A wall-mounted electrical box, 508 x 813 mm, needs a flat surround that hides the wall's cut edge to at least 15 mm beyond the box on every side. Centred in it sits a flush door, 337 x 623 mm with 10 mm corners and 1.9 mm thick, which must be level with it; both lie on the same frame behind. The door turns on two concealed hinges at 212 mm above and below centre. Their pin axis is 200 mm right of centre and 12.3 mm behind the front face, and each has a 50 mm tall arm whose inner face sweeps round the surround's edge at 32 mm from that axis. Four clamps pull the frame to the wall with about 324 N each. Indoor use; 20,000 a year, with other heights to follow.

Level faces on a shared frame mean equal thickness, so this is 1.9 mm DC01 sheet, powder coated. At 546 x 851 mm it covers 19 mm beyond the box. The opening is 341 x 627 mm with 12 mm corners, which keeps the gap to the door at 2 mm all the way round, except at the hinges. That is just wider than the sheet is thick, so a turret punch can cut it and the door can be parted from the middle of the same blank. A turret also handles other heights without a new die.

At the hinges a plain edge would lie 31.96 mm from the pin axis, against an arm at 32 mm: they would touch once painted. Two reliefs, 1 mm deep and 82 mm tall, bring the edge in to 31.04 mm and leave about 1 mm. Two 3.6 mm holes sit 63.5 mm apart, 41 mm below the top edge.

The model, in CadQuery:

```python
"""Trim."""

import cadquery as cq

TRIM_W, TRIM_H, SHEET = 546, 851, 1.9  # 14 gauge
DOOR_W, DOOR_H, DOOR_R, GAP = 337, 623, 10, 2
OPENING_W, OPENING_H, OPENING_R = DOOR_W + 2 * GAP, DOOR_H + 2 * GAP, DOOR_R + GAP
HOLE_D, HOLE_PITCH, HOLE_Z = 3.6, 63.5, 384.5
HINGE_PITCH, HINGE_L, RELIEF = 424, 82, 1

opening = (
    cq.Workplane("XZ")
    .rect(OPENING_W, OPENING_H)
    .extrude(-SHEET)
    .edges("|Y")
    .fillet(OPENING_R)
)

trim = (
    cq.Workplane("XZ")
    .rect(TRIM_W, TRIM_H)
    .extrude(-SHEET)
    .cut(opening)
    .pushPoints([(OPENING_W / 2, -HINGE_PITCH / 2), (OPENING_W / 2, HINGE_PITCH / 2)])
    .rect(2 * RELIEF, HINGE_L)
    .cutBlind(-SHEET)
    .pushPoints([(-HOLE_PITCH / 2, HOLE_Z), (HOLE_PITCH / 2, HOLE_Z)])
    .circle(HOLE_D / 2)
    .cutBlind(-SHEET)
)

result = trim
```
